A small air cylinder swings a gripper arm, and its tail end needs a fixed pivot. The cylinder lies level, with its axis 86.8 mm above a 6 mm aluminium plate, and pushes or pulls with up to 295 N. Its 16 mm wide eye turns on a shoulder screw, 8 mm at the shoulder with an M6 thread 11 mm long, which has to be held from one side only.

The plate has two 6.6 mm holes on a line parallel to the cylinder, 15.6 mm to the side of its axis: one straight below the shoulder screw's axis, the other 32 mm further back, away from the cylinder. Screws come up from underneath. The eye runs right beside your part, so that side must be flat. From 14 mm ahead of the pivot the cylinder is 30 mm thick and reaches 7 mm past that side, so at its height your part must end before it. Two per gripper, 200 a year.

Seen from the side, this is a bracket that must not tip: 295 N at 86.8 mm makes 26 N m. I give it a foot 58 mm long, running back from the pivot, with a sloping rear edge up to a 12 mm radius round the screw. When the cylinder pulls it forward, it tips about the front of the foot, and the rear screw, 42 mm behind, holds 26 / 0.042 = 620 N. That is light work for an M6.

A flat profile 15 mm thick needs no bends or welds, and both faces are flat for the eye. The thickness comes from the foot: two M6 threads go 14 mm up into its edge, with 4.5 mm of metal on each side. The pivot's M6 thread goes right through, longer than the screw needs.

It is laser cut from 6061-T6 plate, then all three holes are drilled and tapped in a jig.

The model, in build123d:

```python
"""Cylinder post, drawn lying on its side: Y is the height above the plate, X points toward the cylinder, and the eye runs on the +Z face.
The origin is under the foot, below the pivot, in the middle of the thickness."""

import math
from build123d import *

DRILL_POINT = math.tan(math.radians(31))
PITCH = {3: 0.5, 4: 0.7, 5: 0.8, 6: 1, 8: 1.25, 10: 1.5, 12: 1.75, 16: 2, 20: 2.5, 24: 3}
SHAFT_Z = 45
LEVER_T = 15
LEVER_R = 65
LEVER_ANGLE = 40


def level(z, way=1):
    """A face across Z that looks up (1) or down (-1); points on it keep their x and y."""
    return lambda x, y: Plane((x, y, z), x_dir=(1, 0, 0), z_dir=(0, 0, way))


def deck(y, way=1):
    """A face across Y; points on it are x and z."""
    return lambda x, z: Plane((x, y, z), x_dir=(1, 0, 0), z_dir=(0, way, 0))


def belt(*circles):
    """The outline that a belt takes anticlockwise round circles (x, y, r); it passes a negative one on its other side."""
    runs = []
    for (x0, y0, r0), (x1, y1, r1) in zip(circles, circles[1:] + circles[:1]):
        a = math.atan2(y1 - y0, x1 - x0) - math.acos((r0 - r1) / math.hypot(x1 - x0, y1 - y0))
        out = Vector(math.cos(a), math.sin(a))
        runs.append((Vector(x0, y0) + out * r0, Vector(x1, y1) + out * r1))
    edges = []
    for (start, end), (following, _) in zip(runs, runs[1:] + runs[:1]):
        edges.append(Edge.make_line(start, end))
        if (following - end).length > 1e-6:
            edges.append(Edge.make_tangent_arc(end, end - start, following))
    return Face(Wire(edges))


def half_section(*points):
    """Half of a round piece's section, through (radius, z)."""
    return Face(Wire.make_polygon([(r, 0, z) for r, z in points]))


def sink(on, points, *steps):
    """Cuts a round hollow of that section, (radius, depth) from the mouth inward, at each point of a face."""
    tool = Solid.revolve(half_section((0, -steps[0][1]), *((r, -depth) for r, depth in steps), *([(0, -steps[-1][1])] if steps[-1][0] else [])), 360, Axis.Z)
    add([on(*p).location * tool for p in points], mode=Mode.SUBTRACT)


def tapped(on, points, d, depth, through=False, above=0.0):
    """Metric coarse threads; a blind one is drilled two pitches deeper."""
    core = round(d - PITCH[d] + 0.001, 1) / 2
    sink(on, points, (d / 2, -above), (d / 2, depth), *([] if through else [(core, depth), (core, depth + 2 * PITCH[d]), (0, depth + 2 * PITCH[d] + core * DRILL_POINT)]))


def prism(shape, z0, z1, mode=Mode.ADD):
    extrude(Pos(0, 0, z0) * shape, z1 - z0, dir=(0, 0, 1), mode=mode)


CYLINDER_POST_SCREWS = [-32, 0]
CYLINDER_Z = SHAFT_Z + polar(LEVER_R, LEVER_ANGLE)[1]

with BuildPart() as p:
    prism(belt((CYLINDER_POST_SCREWS[0] - 12, 2, 2), (10, 2, 2), (0, CYLINDER_Z, 12), (CYLINDER_POST_SCREWS[0] - 8, 22, 6)), -LEVER_T / 2, LEVER_T / 2)
    tapped(level(LEVER_T / 2), [(0, CYLINDER_Z)], 6, LEVER_T, through=True)
    tapped(deck(0, -1), [(x, 0) for x in CYLINDER_POST_SCREWS], 6, 14)

result = p.part
```
